Please design the upright that joins a drone's landing runner to the socket in its airframe.

Heights are from the ground, on the leg's axis. Below is a 3.6 mm round runner of 42CrMo4. Its upper side crosses the axis at 11.2 mm and rises at 11° toward the runner's tip. Above is a plastic socket, open downward at 64 mm, where its bore is 4.1 mm. The bore narrows to 3.7 mm at its floor at 82 mm. The floor is 2 mm thick with a 2.4 mm hole, reached by a driver from above.

A hard landing pushes up with 110 N and bends the leg with about 2.8 N m near its foot. In flight the leg must not drop out. Outdoor use; 24,000 a year.

The bending sets the section: 2.8 N m on a 3.6 mm rod (modulus 4.6 mm³) is about 610 MPa. That calls for hardened steel, and since the runner is 42CrMo4 I use the same, so the two can be welded and then hardened and tempered together to a yield of 900 MPa. This steel rusts outdoors, so the two are then painted, with the thread plugged. The leg's top end has only 0.05 mm of room a side in the socket, so the paint there is at most 0.03 mm thick.

The rod fits the 3.7 mm floor of the socket and stands 18 mm deep in it. An M2 x 8 screw from above passes the 2 mm floor and holds 6 mm of thread. It has a nylon locking patch, since the rotors' shaking could loosen a plain screw and drop the leg. I tap 7 mm deep in the leg's top end, where little of the bending reaches the weakened section. A small chamfer there leads the leg in.

The foot is a saddle of 2 mm radius, cut along the runner's 11° slope with a ball mill. It sits on the runner with a little room at the sides, ready for a fillet all round.

The model, in CadQuery:

```python
"""Skid leg. Its foot is a saddle that sits on the runner's slope, for a weld all round; +y points to the runner's tip."""

import math
import cadquery as cq

MOTOR_Y = 113.5
ROD_D = 3.6
ROD_CHAMFER = 0.3
SKID = [(84, 11), (144, 24), (178, None)]  # y of each knee and the slope beyond it, then the tip
LEG_OFFSET, LEG_TOP, SADDLE_R = 9.5, 82, 2
LEG_THREAD, LEG_DRILLED = 7, 8.5  # M2 in the leg's top, where little of the bending reaches


def tan(degrees):
    return math.tan(math.radians(degrees))


LEG_Y = MOTOR_Y + LEG_OFFSET
LEG_FOOT = ROD_D / 2 + (LEG_Y - SKID[0][0]) * tan(SKID[0][1]) + ROD_D / 2 / math.cos(math.radians(SKID[0][1]))  # top of the runner there

crown = cq.Plane(origin=(0, 0, LEG_FOOT), xDir=(1, 0, 0), normal=(0, -1, -tan(SKID[0][1])))
saddle = (
    cq.Workplane(crown)
    .center(0, -2 * SADDLE_R)
    .slot2D(4 * SADDLE_R, 2 * SADDLE_R, 90)
    .extrude(ROD_D, both=True)
)

leg = (
    cq.Workplane("XY", origin=(0, 0, LEG_FOOT - SADDLE_R))
    .circle(ROD_D / 2)
    .extrude(LEG_TOP - LEG_FOOT + SADDLE_R)
    .faces(">Z")
    .edges()
    .chamfer(ROD_CHAMFER)
    .cut(saddle)
    .faces(">Z")
    .workplane(origin=(0, 0, LEG_TOP))
    .cboreHole(1.6, 2, LEG_THREAD, LEG_DRILLED)
)

result = leg
```
